Where a robot's cables rise out of its hollow swing axis, they need a fixed point on the turning frame, so that all the twist stays in the loop below.

Datum: the first of two M6 threads, on top of a raised pad. The second thread is 26 mm nearer the axis. The pad is 24 mm wide and ends 38 mm from the datum. The cable bundle, 32 mm thick, rises vertically with its centre 107.5 mm from the datum. It is to be tied 22 mm above the pad's face. From about 70 mm on, a sleeve that does not turn with the frame stands 16 mm below that face. A hose passes beyond the bundle, from 126 mm on.

Allow for a 200 N pull along the cables. The place is damp but not flooded. 1,500 a year.

The cables need a support that reaches 54 mm past its pad, over a sleeve that moves beneath it. A flat foot with an upturned end does that in one piece: S235 sheet, laser cut, bent once, tumbled and painted all over.

The sheet is 4.76 mm thick and 40 mm wide. A 200 N pull at the bundle bends it at the pad's edge by 200 × 69.5 = 13.9 N m. On 40 × 4.76² / 6 = 151 mm³ that is 92 MPa, well under the yield of 235.

The back of the upright stands 91.5 mm from the first screw, so the 32 mm bundle rests against it and still clears the hose. The upright rises 35.5 mm, which leaves 13 mm above the tie. The tie goes round the whole tab. Corners of 6 mm radius keep the outline from cutting the cables. Two 6.6 mm holes take the screws.

The model, in CadQuery:

```python
"""Centre holder. x runs from the foot's rear end toward the cables, z up from the pad's face; the brief's datum, the first screw, is at x = 12."""

import cadquery as cq

CLEAR_HOLE = {4: 4.5, 5: 5.5, 6: 6.6, 8: 9, 10: 11, 12: 13.5, 16: 17.5, 24: 25}
BRACKET_SHEET = 4.76
BRACKET_WIDE = 24
CANTILEVER_WIDE = 40
BRACKET_PITCH = 26

CENTRE_FOOT = 82
TAB = 26

BRACKET_END = BRACKET_WIDE / 2
BRACKET_HOLES = [(BRACKET_END, 0), (BRACKET_END + BRACKET_PITCH, 0)]

t = BRACKET_SHEET
leg = BRACKET_END + CENTRE_FOOT  # straight length up to the bend, which has an inside radius of one thickness
top = 2 * t + TAB

piece = (
    cq.Workplane("XZ")
    .moveTo(0, 0)
    .lineTo(leg, 0)
    .tangentArcPoint((leg + 2 * t, 2 * t), relative=False)
    .lineTo(leg + 2 * t, top)
    .lineTo(leg + t, top)
    .lineTo(leg + t, 2 * t)
    .tangentArcPoint((leg, t), relative=False)
    .lineTo(0, t)
    .close()
    .extrude(CANTILEVER_WIDE / 2, both=True)
)

# round the corners at both ends of the strip
piece = piece.edges("(|Z and <X) or (|X and >Z)").fillet(6)

holes = cq.Workplane("XY").pushPoints(BRACKET_HOLES).circle(CLEAR_HOLE[6] / 2).extrude(t)

result = piece.cut(holes)
```
